A shaking incubator has a sump that drains through its rear wall. We need the threaded outlet in that wall, 600 a year. The wall is rigid polyurethane foam with a skin, 41 mm thick at this point, and a 9 mm channel leads from the sump to your piece on the same axis. Leave at least 10 mm of foam behind it. The outside diameter can be up to 25 mm, and the hole will be moulded to suit.

The outlet takes either a hose tail or a screw plug, both male G1/4. The plug's thread is 12 mm long, and its 18 mm head seals on your outer face with a ring. Expect 5 N m when somebody tightens it. Spilled culture medium, detergent and 70% ethanol run through.

Foam can't hold a pipe thread that is opened again and again, so this is a metal bush bonded into the wall. Stainless 303 turns and threads easily and stands the liquids once passivated.

It is 20 mm across and 24 mm long, which leaves 17 mm of foam behind it. With 0.5 mm chamfers the outer face is still 19 mm wide, so the plug's 18 mm head seats fully on metal. The G1/4 thread is 15 mm deep for the plug's 12 mm. Behind it the 11.8 mm core runs straight through, wider than the 9 mm channel, so the socket doesn't throttle the drain.

The bonded surface is π × 20 × 24 = 1500 mm². At 5 N m the bond sees 5000 / (1500 × 10) = 0.33 MPa in shear, so a plain cylinder is enough.

The model, in build123d:

```python
"""Drain socket. Female G1/4 for a plug or a hose tail."""

from build123d import *

DRAIN_D = 20
DRAIN_L = 24
G14 = 13.157
G14_CORE = 11.8
G14_DEPTH = 15
DRAIN_OUT = [(DRAIN_D / 2, -DRAIN_L, 0.5), (DRAIN_D / 2, 0, 0.5)]
DRAIN_IN = [(G14_CORE / 2, -DRAIN_L), (G14_CORE / 2, -G14_DEPTH), (G14 / 2, -G14_DEPTH), (G14 / 2, 0)]


def outline(outer, bore=None):
    """The closed half section of a turned piece."""
    bore = bore or [(0, outer[0][1]), (0, outer[-1][1])]
    ring = [*outer, *([(0, outer[-1][1])] if bore[-1][1] != outer[-1][1] else []), *bore[::-1], *([(0, outer[0][1])] if bore[0][1] != outer[0][1] else [])]
    corners = []
    for before, (r, z, *cut), after in zip([ring[-1], *ring], ring, [*ring[1:], ring[0]]):
        ways = [Vector(p[0] - r, p[1] - z).normalized() * cut[0] for p in (before, after)] if cut else [Vector()]
        corners += [(r + way.X, z + way.Y) for way in ways]
    return corners


outer = DRAIN_OUT
bore = DRAIN_IN

with BuildPart() as piece:
    with BuildSketch(Plane.XZ):
        with BuildLine():
            Polyline(*outline(outer, bore), close=True)
        make_face()
    revolve(axis=Axis.Z)

result = piece.part
```
